Seal the service hatch in a robot's turning deck. The hatch is opened only to change cable chains.

- The joint is flat. The opening has round ends and measures 116 × 76 mm; the milled rim round it measures about 149 × 109 mm.
- From the centre of the opening, six M5 screws pass through the joint at (±59.8, ±23) and (0, ±46) mm.
- A flat steel cover, 2 mm thick, presses from above. The joint may stand open by up to 1.5 mm.
- It must keep out dust and coolant splash to IP54, and stand grease and oil.
- It should survive being opened and closed again.
- Quantity: 400 a year.

Oil and grease point to NBR. A flat joint with six screws needs no moulded profile, so the gasket is cut by laser from 1 mm sheet, with no tool to pay for.

Tightened, the sheet goes from 1 mm to about 0.8 mm. A fifth of squeeze takes up small unevenness in the milled rim and the cover.

The outline is 147 × 107 mm, about 1 mm inside the rim all round, so no rubber sticks out. The inner edge follows the 116 × 76 mm opening and takes nothing from the access. That leaves a band 15.5 mm wide. The screw holes are 5.5 mm, with about 5 mm of rubber on either side, so the seal runs unbroken inside the screws.

The part in OpenSCAD (millimetres):

```openscad
// Hatch gasket.

$fn = 192;

CLEARANCE = 5.5;  // M5
GASKET_T = 1;
HATCH_SPAN = 40;
HATCH_R = 38;
HATCH_RIM = 16;
thickness = GASKET_T;
open_middle = true;
eps = 0.01;

function polar(r, angle) = [r * cos(angle), r * sin(angle)];

function circle_of(d, count, start = 0) =
    [for (k = [0 : count - 1]) polar(d / 2, start + 360 * k / count)];

HATCH_THREADS = [
    for (p = circle_of(2 * HATCH_R + HATCH_RIM, 6, 30))
        [p.x + (abs(p.x) > 1 ? sign(p.x) * HATCH_SPAN / 2 : 0), p.y]
];

module slot(span, d) {
    hull()
        for (x = [-span / 2, span / 2])
            translate([x, 0]) circle(d = d);
}

module plate() {
    difference() {
        linear_extrude(thickness)
            slot(HATCH_SPAN, 2 * (HATCH_R + HATCH_RIM) - 1);

        if (open_middle)
            translate([0, 0, -eps])
                linear_extrude(thickness + 2 * eps)
                    slot(HATCH_SPAN, 2 * HATCH_R);

        for (p = HATCH_THREADS)
            translate([p.x, p.y, -eps])
                cylinder(d = CLEARANCE, h = thickness + 2 * eps);
    }
}

plate();
```
